Background: room air enters an exhausted cabinet through openings in a clear PVC window. A disc behind the window throttles them, and staff set it by turning a knob in front. This part joins knob and disc, and moves them.

Requirements, measured from the window's front face:
- Window 6 mm thick. In the middle of the air openings, 105 mm below the window's centre, two solid bars 26 mm wide cross; the spindle passes there.
- Fully open, the disc's front face is 16 mm behind the window's rear face. Fully shut, it touches it.
- Disc 6 mm thick, with a lock nut 8 mm thick behind it. The knob can take up to 15 mm of spindle in front.
- All four neighbours can be bored or tapped to suit.
- The setting must hold by itself against about 6 N of air pull.
- Finger torque only; some acid vapour.
- 40 a year.

A screw both moves the disc and holds it, so the spindle is one M16 x 2 thread from end to end. It is PVC, which stands the vapour, threaded on the bar and parted off.

The 2 mm pitch gives three turns of thread in the 6 mm window and closes the 16 mm gap in eight turns. The thread climbs at only about 2.5°, so the air's pull can't turn it. In the 26 mm bars, a 16 mm hole leaves 5 mm on each side.

Window, gap, disc and nut add up to 36 mm. The spindle reaches 38 mm back, so the nut is fully engaged, and 9 mm forward into the knob: 47 mm in all. The knob must be cemented on, because shutting the damper turns it the way that would unscrew it. The thread can't stop behind the window, because 16 mm more of it passes through as the damper shuts. Chamfers of 1.5 mm start the thread at both ends.

CAD program (build123d, mm):

```python
"""Damper spindle."""

from build123d import *

PANE_T = 6
DAMPER_GAP = 16
SPINDLE_D = 16


def outline_on(plane, corners):
    """A sketch of corners (u, v), or (u, v, radius) where the corner is round."""
    with BuildSketch(plane, mode=Mode.PRIVATE) as outline:
        Polygon(*[c[:2] for c in corners], align=None)
        for u, v, radius in (c for c in corners if len(c) == 3):
            fillet(outline.vertices().sort_by_distance((u, v, 0))[0], radius)
    return outline.sketch


def turned(*profile, mode=Mode.ADD):
    """Revolves an outline of radius and z about the z axis."""
    revolve(outline_on(Plane.XZ, profile), Axis.Z, mode=mode)


SPINDLE_IN = 2 * PANE_T + DAMPER_GAP + 10
SPINDLE_OUT = 9

r = SPINDLE_D / 2
with BuildPart() as piece:
    turned((0, -SPINDLE_IN), (r - 1.5, -SPINDLE_IN), (r, 1.5 - SPINDLE_IN), (r, SPINDLE_OUT - 1.5), (r - 1.5, SPINDLE_OUT), (0, SPINDLE_OUT))

result = piece.part
```
